A robot's elbow is a cast box, open at the back, with a motor sticking out of it. Close the back round the motor. Positions are from the axis on which the forearm rolls (J4), y towards the motor side and z up.

- The rear face reaches from y = −60 to 82 and about z = ±61. M4 threads at y = −49 and 70, z = ±50.
- Motor: 60 mm square, centred at y = 49.4, z = 0, projecting 109 mm. Its two leads, 6.5 and 5 mm thick, run along it at z = −35.5, y = 42 and 57.
- A foam gasket 6 mm thick fits round motor and leads. It must be squeezed into y = 16.4 to 82, z = −43 to 33.
- A separate cover closes the side at y = 82.
- Moving cables bulge 14 mm out of the box, all of them below y = 13.
- It must come off with the motor in place (its leads unplug), and keep out dust and coolant mist.
- 300 a year.

The motor reaches to y = 79.4, so a closed hole round it would leave a rim of only 1.6 mm. The opening therefore runs out through the side at y = 82. With the side cover off and the leads unplugged, the cover is drawn back and slid off sideways.

The shell is 18 mm deep with 3 mm walls, which leaves 15 mm inside for cables that bulge 14. The opening clears the motor by 1 mm, and a slot 26 mm wide reaches 9 mm further down for the leads.

Inside, a collar with 3 mm walls holds the gasket against the back wall. Its mouth widens by 1.5 mm, so that the oversize foam is squeezed as it goes in. Four solid posts of 13 mm carry the screws, whose heads are sunk 5 mm. The rim and the feet of the posts are bedded on the box in liquid sealant, and so is the side cover where it lies on box and rear cover, since four screws alone would not keep mist out of a plain joint, nor out of their own holes.

Collar, posts and the side opening all lie along the draw of a mould, so it would need no slides. But the solid posts would sink beside 3 mm walls and have to be cored, the walls would need draft, and 300 a year would have to pay for the tool. Sintered PA12 needs no tool, and it is tough enough for a cover that carries no load.

The model, in build123d:

```python
"""Rear cover. Closes the back of the elbow round the J4 motor and leaves the cables room to turn.

Here x and y are the brief's y and z; z runs rearwards from the box's rear face.
"""

import math
from types import SimpleNamespace as Sizes
from typing import NamedTuple
from build123d import *

PITCH = {3: 0.5, 4: 0.7, 5: 0.8, 6: 1.0, 8: 1.25, 25: 1.5, 32: 1.5}
CLEARANCE = {3: 3.4, 4: 4.5, 5: 5.5, 6: 6.6, 8: 9}
COUNTERBORE = {3: 6, 4: 8, 5: 9.5, 6: 11, 8: 14}
DRILL_POINT = 118
REAMED_MOUTH = 0.3  # the lead-in of a reamed hole


class Holes(NamedTuple):
    """A pattern of like holes in a face whose z points out of the metal."""

    face: Plane
    points: list
    d: float
    depth: float
    kind: str = "drill"  # or "tap", "ream"
    through: bool = True
    counterbore: tuple = ()  # diameter, depth

    @property
    def core(self):
        """The drill's diameter."""
        if self.kind == "ream":
            return round(self.d - (0.2 if self.d <= 13 else 0.5), 1)
        return round(self.d - PITCH[self.d] + 0.01, 1) if self.kind == "tap" else self.d

    @property
    def drilled(self):
        """The depth of the drill's full diameter."""
        return self.depth + (3 * PITCH[self.d] if self.kind == "tap" and not self.through else 0)


def cleared(face, points, screw, depth, sunk=0):
    return Holes(face, points, CLEARANCE[screw], depth, counterbore=(COUNTERBORE[screw], sunk) if sunk else ())


def grid(xs, ys):
    return [(x, y) for y in ys for x in xs]


def both(size):
    return -size, size


def facing_z(z, sign=1, x=0, y=0):
    return Plane((x, y, z), x_dir=(1, 0, 0), z_dir=(0, 0, sign))


def lean(height, angle=1):
    """How far a drafted wall leans over that height."""
    return height * math.tan(math.radians(angle))


def belt_centres(length, teeth_a, teeth_b, pitch=5):
    free = length - pitch * (teeth_a + teeth_b) / 2
    return (free + math.sqrt(free**2 - 2 * (pitch * (teeth_a - teeth_b) / math.pi) ** 2)) / 4


class Servo(NamedTuple):
    """An AC servo with brake and absolute encoder; its shaft points along +z from the flange at z = 0."""

    name: str
    square: float
    flange: float
    pilot: float
    bolt_circle: float
    screw: int
    shaft: float
    shaft_length: float
    key: tuple  # width, the keyway's reach from the axis
    end_screw: int
    lengths: tuple  # stator, brake, encoder
    grams: int
    oil_seal: tuple = ()  # outside, width; where the shaft stands in grease


SERVO = {
    name: Servo(f"AC servo motor {rating}, 230 V, 3000 rpm (5000 max), 24 V brake, 17-bit absolute encoder, thermal protector" + ", shaft oil seal" * (name in ("J1", "J2", "J3")), *sizes)
    for name, rating, sizes in [
        ("J1", "750 W 2.39 N m", (80, 8, 70, 90, 6, 19, 35, (6, 12.3), 5, (80, 32, 22), 2900, (35, 7))),
        ("J2", "1000 W 3.18 N m", (80, 8, 70, 90, 6, 19, 35, (6, 12.3), 5, (118, 40, 30), 3900, (35, 7))),
        ("J3", "400 W 1.27 N m", (60, 7, 50, 70, 5, 14, 30, (5, 9.3), 4, (54, 34, 30), 1600, (28, 7))),
        ("J4", "200 W 0.64 N m", (60, 7, 50, 70, 5, 14, 30, (5, 9.3), 4, (84, 44, 37), 1500)),
        ("Wrist", "100 W 0.32 N m", (40, 4, 30, 46, 3, 8, 25, (3, 5.4), 3, (55, 28, 21), 650)),
    ]
}
HOUSING = Sizes(
    front=-92, rear=66, near=-60, far=82, half=61, round=12, lobe=64, rim=18, chin=22, gusset=46, gusset_thickness=10,
    wall=7, room_front=-60, room_round=22, room_far=72, slot=34, ledge=(-11, 5), ledge_from=(-14, 3),  # the upper ledge, the lower
    j3_seat=112, j3_web=(-10, 4), j3_bore=50, j3_boss=116, j4_seat=90, j4_floor=-74, j4_bore=68,
    port_x=18, port=(44, 52), drop=(36, 33), drop_hole=20,
)
BELTS = Sizes(pitch=5, width=9, back=1.7, pitch_line=0.57, groove=3.2, groove_depth=2.16, tip=0.5, J4=225, J5=365, J6=510)  # HTD 5M
TEETH = Sizes(motor=20, J4=30, wrist=20)
J4_MOTOR_Y = belt_centres(BELTS.J4, TEETH.J4, TEETH.motor)
REAR_COVER = Sizes(depth=18, wall=3, round=6, boss=13, gap=1, slot=(26, 9), mouth=1.5)  # gap: round the J4 motor; slot: under it, for its leads; mouth: the lead-in of the gasket's collar
MOTOR_GASKET = Sizes(thickness=6, seat=(J4_MOTOR_Y - 33, HOUSING.far, -43, 33), corner=3, squeeze=1)
REAR_COVER_SCREWS = grid((-49, 70), both(50))
REAR_COVER_HOLES = cleared(facing_z(REAR_COVER.depth), REAR_COVER_SCREWS, 4, REAR_COVER.depth, sunk=5)
BELOW = (Align.CENTER, Align.CENTER, Align.MIN)


def outline(corners, radius=0):
    """A sketch through corners (x, y) or (x, y, radius)."""
    with BuildSketch() as sketch:
        points = [c[:2] for c in corners]
        turning = sum(a[0] * b[1] - a[1] * b[0] for a, b in zip(points, points[1:] + points[:1]))
        Polygon(*(points if turning > 0 else points[::-1]), align=None)
        for corner in corners:
            if r := corner[2] if len(corner) > 2 else radius:
                fillet(sketch.vertices().sort_by_distance((*corner[:2], 0))[0], r)
    return sketch.sketch


def oblong(x0, x1, y0, y1, radius=0):
    return outline([(x0, y0), (x1, y0), (x1, y1), (x0, y1)], radius)


def centred(size, radius=0):
    return oblong(*both(size[0] / 2), *both(size[1] / 2), radius)


def hole_shape(holes):
    """What one hole takes out. A thread is plain at its major diameter; a blind hole ends in the drill's point."""
    wide, sunk = holes.counterbore or (holes.d, 0)
    points = [(0, 0.3), (wide / 2, 0.3)] + ([(wide / 2, -sunk), (holes.d / 2, -sunk)] if sunk else [])
    if holes.kind == "ream":
        points[1:] = [(wide / 2 + REAMED_MOUTH + 0.3, 0.3), (wide / 2, -REAMED_MOUTH)]
    if holes.through:
        points += [(holes.d / 2, -holes.depth - 0.3), (0, -holes.depth - 0.3)]
    else:
        points += [(holes.d / 2, -holes.depth)]
        if holes.kind != "drill":
            points += [(holes.core / 2, -holes.depth)]
        if holes.kind == "tap":
            points += [(holes.core / 2, -holes.drilled)]
        points += [(0, -holes.drilled - holes.core / 2 / math.tan(math.radians(DRILL_POINT / 2)))]
    return Solid.revolve(Face(Wire.make_polygon([(r, 0, z) for r, z in points])), 360, Axis.Z)


def drill(*patterns):
    """Feature: cuts patterns of holes."""
    tools = [(holes, hole_shape(holes)) for holes in patterns]
    add([tool.moved(holes.face.location * Pos(*point)) for holes, tool in tools for point in holes.points], mode=Mode.SUBTRACT)


def housing_section(grown=0.0):
    """The elbow's box seen along J4, about the J4 line."""
    h = HOUSING
    near, far = h.half - lean(-h.near) + grown, h.half - lean(h.far) + grown
    upper = [(h.far + grown, far, h.round + grown), (0, h.half + grown), (h.near - grown, near, h.round + grown)]
    return outline(upper + [(c[0], -c[1], *c[2:]) for c in upper[::-1]])


r = REAR_COVER
with BuildPart() as cover:
    extrude(housing_section(), r.depth)
    fillet(cover.edges().group_by(Axis.Z)[-1], r.round)
    with BuildPart(mode=Mode.SUBTRACT) as room:
        extrude(housing_section(-r.wall), r.depth - r.wall)
        fillet(room.edges().group_by(Axis.Z)[-1], r.round - r.wall)
        with Locations(*REAR_COVER_SCREWS):
            Cylinder(r.boss / 2, r.depth, align=BELOW, mode=Mode.SUBTRACT)
    g, lining = MOTOR_GASKET, Plane.XY.offset(r.depth - r.wall)
    seat = lambda grown, far: oblong(g.seat[0] - grown, far, g.seat[2] - grown, g.seat[3] + grown, g.corner + grown)
    extrude(lining * seat(r.wall, HOUSING.far - 1), -g.thickness - r.mouth)
    extrude(lining * seat(0, HOUSING.far + 10), r.wall - r.depth, mode=Mode.SUBTRACT)
    loft([lining.offset(-g.thickness - grown) * seat(grown, HOUSING.far - r.wall) for grown in (0, r.mouth)], mode=Mode.SUBTRACT)
    half = SERVO["J4"].square / 2 + r.gap
    extrude(oblong(J4_MOTOR_Y - half, HOUSING.far + 10, *both(half), 3), r.depth, mode=Mode.SUBTRACT)
    extrude(Pos(J4_MOTOR_Y, -half) * centred((r.slot[0], 2 * r.slot[1]), 3), r.depth, mode=Mode.SUBTRACT)
    drill(REAR_COVER_HOLES)

result = cover.part
```
